Quantity first: 10,000 a year, two to each air cylinder. The ring guides a piston in a drawn stainless tube with a 15 mm bore, at up to 400 mm/s, with grease put in once at assembly.

It slips over the end of a seat 11.9 mm across and 5.2 mm long. A steel disc 14 mm across then closes one side, and a shoulder 14.3 mm across the other. The disc is part of a magnet stack that can pull sideways with about 30 N on each ring. It can also sit 0.1 mm off centre, and must still not touch the tube.

The piston seal lies beyond the shoulder on one side. Air has to get past the ring to reach it without delay. Nothing on the running face may score the tube, and friction should be low.

Acetal runs well on steel with one greasing, and moulding suits so small a ring at this number.

The outside is 14.8 mm, so the ring has 0.1 mm a side in the tube. The bore is 12 mm, another 0.05 mm a side on the seat. With the disc's own 0.1 mm, the stack can shift 0.25 mm in all. The disc has 0.5 mm to the tube, which leaves it 0.25 mm. The shoulder has only 0.35 mm and can shift 0.15 mm, so it would touch first, and 0.2 mm is left for wear. The length is 5 mm, which is free on the 5.2 mm seat. The side pull gives about 30 / (14.8 × 4.7) = 0.43 MPa.

One lengthwise flat, 0.6 mm deep, does two jobs. Air passes along it to the seal, and the mould's gate sits on it. The flat is 0.7 mm from the tube with the ring in the middle, but only 0.4 mm once the play and the wear are taken up on that side. A scar 0.5 mm high would then touch, so the gate must be trimmed to 0.3 mm or less. The wall there is still 0.8 mm.

The mould parts at the end faces, which keeps flash off the running face.

The part in CadQuery (millimetres):

```python
"""Piston wear ring. A flat keeps the gate's scar off the tube, and lets the air through to the seal."""

import cadquery as cq

EDGE = 0.3
BORE = 15
WEAR_PLAY = 0.2
GATE_FLAT = 0.6
PISTON_WEAR_BORE = 12
PISTON_WEAR_L = 5

r = (BORE - WEAR_PLAY) / 2
ring = (
    cq.Workplane("XY")
    .circle(r)
    .extrude(PISTON_WEAR_L)
    .faces(">Z")
    .edges()
    .chamfer(EDGE)
    .faces(">Z")
    .workplane()
    .hole(PISTON_WEAR_BORE)
)
flat = cq.Workplane("YZ").workplane(offset=r - GATE_FLAT).rect(BORE, BORE).extrude(BORE)

result = ring.cut(flat)
```
